- Tilting hand of a robot wrist: it hangs from a hub on the tilt axis and carries the turning tool flange.
- Datum: the point where the tilt axis (y) and the flange axis (z, tool toward −z) cross.
- Hub: face at y = −60, 97 mm spigot, 3 high; M5 threads on a 114 circle, every 18° from 27° to 153° on the +z side. An O-ring in the face, 100 mm inside and 2 mm thick, seals the joint all round.
- Steel bearing liner, 105 mm outside, z = −70 to −50.5. A cap under it takes eight M4 on a 114 circle.
- Two mitre gears, 95 mm across, one on each axis, reach to 40 mm from the datum.
- Lip seal, 60 × 70 × 7, on z above the gears. It runs on a 60 mm collar that turns with the flange and reaches up to z = −30; a 46 mm conduit passes through the collar.
- Payload 25 kg; peak tilt torque 200 N m. Grease inside, spray mist outside.
- 100 a year.

The part is a barrel on the flange axis and a round ear on the tilt axis, cast in one. A356 in sand, treated to T6, keeps weight off the wrist and needs no costly tool at 100 a year.

From below, the barrel steps from 105 mm for the liner to 97 mm for the gears and 70 mm for the seal, all bored in one setting. Away from the cap's threads, the wall beside the liner is about 7 mm at its thinnest. A 97 mm bore from the ear meets the gear room and fits the hub's spigot.

The ear is 138 mm across and 26 mm thick, with the screw heads sunk 7.5 mm. Screws sit only on the half away from the barrel, where a key can reach. Eight M5 at 9 kN, 0.15 friction and 57 mm hold 616 N m, against 200.

Two gussets tie ear to barrel, and a grease nipple has its own boss.

The part in CadQuery (millimetres):

```python
"""Wrist housing."""

import cadquery as cq

PITCH = {4: 0.7, 5: 0.8, 6: 1}
CLEAR = {5: 5.5}
LEAD_IN = 0.5  # chamfer of bores, spigots and shaft ends
STOCK = 3


def drilled(place, profile):
    """Holes at the points of a workplane, from a profile of (radius, level)."""
    tool = cq.Workplane("XZ").polyline([(0, 0), *profile]).close().revolve(360, (0, 0, 0), (0, 1, 0)).val()
    return place.eachpoint(lambda spot: tool.moved(spot), True)


def plain(d, depth):
    return [(d / 2, 0), (d / 2, -depth), (0, -depth - 0.3 * d)]


def tapped(d, depth):
    core, deep = round(d - PITCH[d] + 0.01, 1), depth + 2.5 * PITCH[d]
    return [(d / 2, 0), (d / 2, -depth), (core / 2, -depth), (core / 2, -deep), (0, -deep - 0.3 * core)]


J6_BEARING_AT = -54
BARREL_TOP, BARREL_FOOT = -32, -70
BARREL = [(60, 0), (57, 30), (27, 61), (-27, 61), (-57, 30), (-60, 0)]  # its outline, from the ear round to the ear
EAR_D, EAR_FACE, EAR_SEAT, EAR_BACK = 138, -34, -41.5, -60
GEAR_ROOM_D, GEAR_ROOM, LINER_D, LINER_SEAT = 97, -38.5, 105, J6_BEARING_AT + 3.5
BORE_SEAL, SEAL_BOSS_TOP = (60, 70, 7), -28  # shuts the mitre gears off from the conduit's way
WRIST_NIPPLE, BARREL_SCREWS = [(38, -44)], [(-16, 52), (16, 52)]
EAR_DIMPLES = [(35, 18), (38, 8)]  # (z, x)

barrel = (
    cq.Workplane("XY", origin=(0, 0, BARREL_FOOT))
    .polyline([(-58, EAR_BACK - STOCK), (58, EAR_BACK - STOCK), *BARREL])
    .close()
    .extrude(BARREL_TOP - BARREL_FOOT)
    .edges("|Z and >Y")
    .fillet(4)
    .edges(cq.selectors.BoxSelector((-58, 29, -71), (58, 31, -31)))
    .fillet(40)
    .edges(cq.selectors.BoxSelector((-61, -1, -71), (61, 1, -31)))
    .fillet(80)
    .faces(">Z")
    .edges("not <Y")
    .fillet(2.5)
)

ear = (
    cq.Workplane("XZ", origin=(0, EAR_FACE, 0))
    .circle(EAR_D / 2)
    .extrude(EAR_FACE - EAR_BACK + STOCK)
    .faces(">Y")
    .edges()
    .fillet(5)
)

seal_boss = (
    cq.Workplane("XZ")
    .polyline([(0, BARREL_TOP - 1), (42, BARREL_TOP - 1), (38.5, SEAL_BOSS_TOP), (0, SEAL_BOSS_TOP)])
    .close()
    .revolve(360, (0, 0, 0), (0, 1, 0))
    .faces(">Z")
    .edges()
    .fillet(2)
)

housing = barrel.union(ear)
for x in (-58, 50):  # gussets
    housing = housing.union(
        cq.Workplane("YZ", origin=(x, 0, 0))
        .polyline([(-40, 14), (-33, 14), (-18, -36), (-40, -36)])
        .close()
        .extrude(8)
    )
housing = housing.union(cq.Workplane("YZ", origin=(30, 0, 0)).pushPoints(WRIST_NIPPLE).circle(7).extrude(22))
housing = housing.union(seal_boss)

# back of the ear
housing = housing.cut(cq.Workplane("XZ", origin=(0, EAR_BACK, 0)).rect(164, 164).extrude(STOCK + 0.5))

# bores for the liner, the gears and the seal
liner_r, room_r, seal_r = LINER_D / 2, GEAR_ROOM_D / 2, BORE_SEAL[1] / 2
seal_seat, core_r = GEAR_ROOM + BORE_SEAL[2], BORE_SEAL[0] / 2 + 2
housing = housing.cut(
    cq.Workplane("XZ")
    .polyline([
        (0, BARREL_FOOT),
        (liner_r + LEAD_IN, BARREL_FOOT),
        (liner_r, BARREL_FOOT + LEAD_IN),
        (liner_r, LINER_SEAT),
        (room_r, LINER_SEAT),
        (room_r, GEAR_ROOM),
        (seal_r + LEAD_IN, GEAR_ROOM),
        (seal_r, GEAR_ROOM + LEAD_IN),
        (seal_r, seal_seat),
        (core_r, seal_seat),
        (core_r, -20),
        (0, -20),
    ])
    .close()
    .revolve(360, (0, 0, 0), (0, 1, 0))
)

# bore of the ear
housing = housing.cut(
    cq.Workplane("XY")
    .polyline([
        (0, EAR_BACK),
        (room_r + LEAD_IN, EAR_BACK),
        (room_r, EAR_BACK + LEAD_IN),
        (room_r, GEAR_ROOM),
        (0, GEAR_ROOM),
    ])
    .close()
    .revolve(360, (0, 0, 0), (0, 1, 0))
)

# ear bolts
ear_face = cq.Workplane("ZX", origin=(0, EAR_FACE, 0))
housing = (
    housing.copyWorkplane(ear_face)
    .polarArray(57, -63, 126, 8)
    .cboreHole(CLEAR[5], 11, EAR_FACE - EAR_SEAT)
)

# cap screws, nipple, barrel screws and dimples
foot = cq.Workplane(cq.Plane((0, 0, BARREL_FOOT), (1, 0, 0), (0, 0, -1)))
housing = (
    housing.cut(drilled(foot.polarArray(57, 22.5, 360, 8), tapped(4, 12)))
    .cut(drilled(cq.Workplane("YZ", origin=(52, 0, 0)).pushPoints(WRIST_NIPPLE), tapped(6, 8)))
    .cut(drilled(cq.Workplane("YZ", origin=(44, 0, 0)).pushPoints(WRIST_NIPPLE), plain(3, 18)))
    .cut(drilled(cq.Workplane("XY", origin=(0, 0, BARREL_TOP)).pushPoints(BARREL_SCREWS), tapped(5, 9)))
    .cut(drilled(ear_face.pushPoints(EAR_DIMPLES), plain(3, 0.3)))
)

result = housing
```
